A firefighting robot carries its electronics on a removable tray between two vertical steel hull walls. This part supports one of the tray's four fixing points.

- It joins permanently to the wall's flat inner face.
- The tray's underside must rest on it. The tray is 3 mm thick.
- An M6 x 12 screw comes down through the tray, 17 mm from the wall, and must be tightened from above with no access below.
- A gearbox begins 30 mm below the tray's underside.
- The loaded tray weighs about 6 kg. Allow for jolts of 5 g, which is 75 N at each point.
- The hull is damp and is painted after joining.
- 400 are needed a year.

The part has to give a flat seat and a thread that needs no nut. A block sawn from 25.4 x 12.7 mm mild steel flat bar does both and welds straight to the wall.

It is 30 mm long, so 13 mm of metal remains beyond the screw's centre. The M6 hole is tapped right through. A 12 mm screw loses 3 mm in the tray and has 9 mm of thread, one and a half diameters.

Load doesn't set the section: 75 N at 17 mm bends it with 1.3 N m, about 2 MPa. A folded bracket would save metal but need a separate nut. At 12.7 mm deep, the block stays 17 mm above the gearbox. It is coated together with the hull, with the thread plugged to keep paint out.

The model, in build123d:

```python
"""Tray ledge. The end at x = -15 is welded to the wall, and the tray rests on the top, at z = 12.7."""

from collections import namedtuple
from build123d import *

Holes = namedtuple("Holes", "places d depth kind sink", defaults=("plain", 0))  # kind: plain, reamed, tapped; stopped; blind (stopped and tapped)
ON = (Align.CENTER, Align.CENTER, Align.MIN)
PITCH = {3: 0.5, 4: 0.7, 5: 0.8, 6: 1, 8: 1.25, 10: 1.5, 12: 1.5, 16: 1.5, 20: 1.5}  # M12 and up: the fine threads of glands
SLAB = 12.7
LEDGE_SIZE = (30, 25.4, SLAB)
LEDGE_HOLE = 17


def drill_depth(holes):
    """How deep the tap drill's full diameter goes."""
    return holes.depth + 1.6 * PITCH[holes.d] if holes.kind == "blind" else holes.depth


def drill(*sets):
    """Cuts sets of holes in the piece that is being built. Blind holes end in the drill's point."""
    for holes in sets:
        r, deep = holes.d / 2, drill_depth(holes)
        core = r - PITCH[holes.d] / 2 if holes.kind == "blind" else r
        mouth = [(holes.sink / 2, 0), (r, r - holes.sink / 2)] if holes.sink else [(r, 0)]
        floor = [(core, -holes.depth), (core, -deep)] if holes.kind == "blind" else []
        with BuildSketch(Plane.XZ) as section:
            Polygon((0, -deep - (0.6 * core if holes.kind in ("blind", "stopped") else 0)), *floor[::-1], (r, -holes.depth), *mouth[::-1], (0, 0), align=None)
        tool = revolve(section.sketch, Axis.Z, mode=Mode.PRIVATE)
        with Locations(*holes.places):
            add(tool, mode=Mode.SUBTRACT)


LEDGE_HOLES = [Holes([Pos(LEDGE_HOLE - LEDGE_SIZE[0] / 2, 0, SLAB)], 6, SLAB, "tapped")]

with BuildPart() as ledge:
    Box(*LEDGE_SIZE, align=ON)
    drill(*LEDGE_HOLES)

result = ledge.part
```
